A child will swing, bend and tug this arm of a small toy robot, and it must stay where it is put. It turns about a sideways axis 54 mm above the ground. The torso closes round it in two halves. Measured outwards from the figure's centre, they leave a pocket 11.9 across from 8.5 to 12.4, a bore 6.4 across from 12.4 to 14.8, and a recess 10.1 across from there to the torso's side at 17.5. Hanging down, the arm has to clear the belt, which reaches 19 out at 39 up, and boots whose shafts reach 26 out and 21 up. It ends in a chunky hand. It carries nothing, but a 70 N pull must not draw it out, and a bent arm must spring back. A three-year-old's fingers have to turn it. We need 100,000 of this hand a year.

Bending and springing back point to silicone, pressed in one piece with its joint.

An 11.6 mm flange, 3.2 mm thick, sits in the pocket and takes the pull. The waist is 6.1 mm across, 29 mm², so 70 N stretches it at 2.4 MPa. Whether the flange might fold through the bore has to be pulled and seen.

A waist that filled the bore would grip too hard and unevenly. I leave it 0.15 mm free all round and add three round pips that reach 0.25 mm into the bore's wall. Their friction holds the pose, since so light an arm needs under half a newton-millimetre, and small fingers can still overcome it.

The arm curves outwards past the belt and ends about 22 mm above the ground, over the boots. It is 7 mm thick at the elbow, where it should bend, and 9 mm at the mitten, which has a notch between thumb and fingers. Its front and back are symmetrical, so the mould parts along the outline.

CAD program (build123d, mm):

```python
"""Left arm."""

import math
from build123d import *

SHOULDER_Z, ARM_ROOT_D = 54, 9.8
ARM_SEAT, ARM_WAIST_END, ARM_WAIST_D, ARM_FLANGE_D, ARM_FLANGE_T = 12.4, 14.8, 6.1, 11.6, 3.2
ARM_PLAY, ARM_PIP_R, ARM_SQUEEZE = 0.15, 0.8, 0.25
ARM = [
    ((16.4, 58.4), (16.4, 49.6), 4.4, 4.4),
    ((18.6, 57.4), (17.9, 49.4), 4.2, 4),
    ((21.2, 55), (19.3, 48), 4, 3.6),
    ((23.9, 51), (21, 45.7), 3.7, 3.1),
    ((26.5, 45.8), (22.7, 42.6), 3.5, 2.8),
    ((29.2, 40.6), (23.7, 38.9), 3.7, 3.1),
    ((31.2, 36.8), (23.7, 36), 4.1, 3.7),
    ((32.5, 34.4), (23.2, 33.8), 4.3, 4.2),
    ((33.2, 32.8), (23, 32.1), 4.45, 4.4),
    ((33.6, 31.6), (23.8, 30.9), 4.5, 4.5),
    ((33.9, 30.5), (25.5, 30.5), 4.55, 4.55),
    ((34.05, 29.4), (27.1, 29.9), 4.6, 4.6),
    ((34.1, 28.3), (26.8, 28.6), 4.6, 4.6),
    ((34, 27.2), (25.2, 27.6), 4.6, 4.6),
    ((33.8, 26.1), (24.4, 26.2), 4.55, 4.6),
    ((33.3, 24.8), (24.4, 24.7), 4.3, 4.4),
    ((32.5, 23.5), (25, 23.4), 3.6, 3.7),
    ((31.4, 22.55), (26.1, 22.5), 2.55, 2.65),
    ((30.2, 22), (27.2, 22), 1.45, 1.5),
    ((29.2, 21.85), (28.2, 21.85), 0.5, 0.5)]
PALM = 0.3  # how much fuller than an ellipse its inner side is
SOCKET_X = 17.5


def outline(points, radius=0, grow=0):
    with BuildSketch() as sketch:
        turn = sum(a[0] * b[1] - a[1] * b[0] for a, b in zip(points, [*points[1:], points[0]]))
        Polygon(*(points if turn > 0 else points[::-1]), align=None)
        if grow:
            offset(amount=grow, kind=Kind.INTERSECTION)
        if radius:
            fillet(sketch.vertices(), radius)
    return sketch.face()


def cone(start, end, d, draft, lead=0):
    """A round of diameter d at its start, which widens towards its end by the draft (or narrows, if that is negative).
    Its start may have a lead-in: positive for the funnel of a hole, negative for the chamfer of a peg."""
    way, slope = Vector(end) - Vector(start), math.tan(math.radians(draft))
    plane, far = Plane(start, z_dir=way), d / 2 + way.length * slope
    if lead:
        return plane * turned([(0, 0), (d / 2 + lead, 0), (d / 2 + abs(lead) * slope, abs(lead)), (far, way.length), (0, way.length)]).solid()
    return Solid.make_cone(d / 2, far, way.length, plane) if draft else Solid.make_cylinder(d / 2, way.length, plane)


def arm_section(outer, inner, half, back):
    """Points round the front half of an arm."""
    outer, inner = (Vector(x, 0, z) for x, z in (outer, inner))
    centre, points = outer + (inner - outer).normalized() * back, []
    for c, s in ((math.cos(k * math.pi / 16), math.sin(k * math.pi / 16)) for k in range(17)):
        end, full = (outer, 0) if c > 0 else (inner, PALM)
        points.append(centre + ((end - centre) * abs(c) - Vector(0, half * s, 0)) * (1 + full * (c * s) ** 2))
    return points


def refined(points):
    """The same smooth line, with a further point between each two."""
    run = [3 * (points[0] - points[1]) + points[2], *points, 3 * (points[-1] - points[-2]) + points[-3]]
    return [p for a, b, c, d in zip(run, run[1:], run[2:], run[3:]) for p in (b, (9 * (b + c) - a - d) / 16)] + [points[-1]]


def turned(points, axis=Axis.Z):
    """An outline in the plane XZ, revolved."""
    with BuildPart() as body:
        revolve(Plane.XZ * outline(points), axis)
    return body.part


def shoulder_round(x0, x1, d):
    return cone((x0, 0, SHOULDER_Z), (x1, 0, SHOULDER_Z), d, 0)


hand = 1

lines = [refined(refined(line)) for line in zip(*(arm_section(*row) for row in ARM))]
front = Face.make_surface_from_array_of_points(lines, 0.02, min_deg=3)
skin = Shell([front, front.mirror(Plane.XZ)])
ends = Wire.combine([edge for edge in skin.edges() if edge.center().Y ** 2 > 0.01])
with BuildPart() as arm:
    add(Solid(Shell([*skin.faces(), *(Face(end) for end in ends)])))
    add(shoulder_round(ARM_WAIST_END + ARM_PLAY, SOCKET_X, ARM_ROOT_D))
    # Waist and flange run free; three pips rub in the bore, and keep the pose
    seat = ARM_SEAT - ARM_PLAY
    add([shoulder_round(seat, SOCKET_X - 2, ARM_WAIST_D), shoulder_round(seat - ARM_FLANGE_T, seat, ARM_FLANGE_D)])
    with Locations(Plane(((ARM_SEAT + ARM_WAIST_END) / 2, 0, SHOULDER_Z), x_dir=(0, 1, 0), z_dir=(1, 0, 0))):
        with PolarLocations(ARM_WAIST_D / 2 + ARM_PLAY + ARM_SQUEEZE - ARM_PIP_R, 3):
            Sphere(ARM_PIP_R, rotation=(0, 0, 180))
    if hand < 0:
        mirror(about=Plane.YZ, mode=Mode.REPLACE)

result = arm.part
```
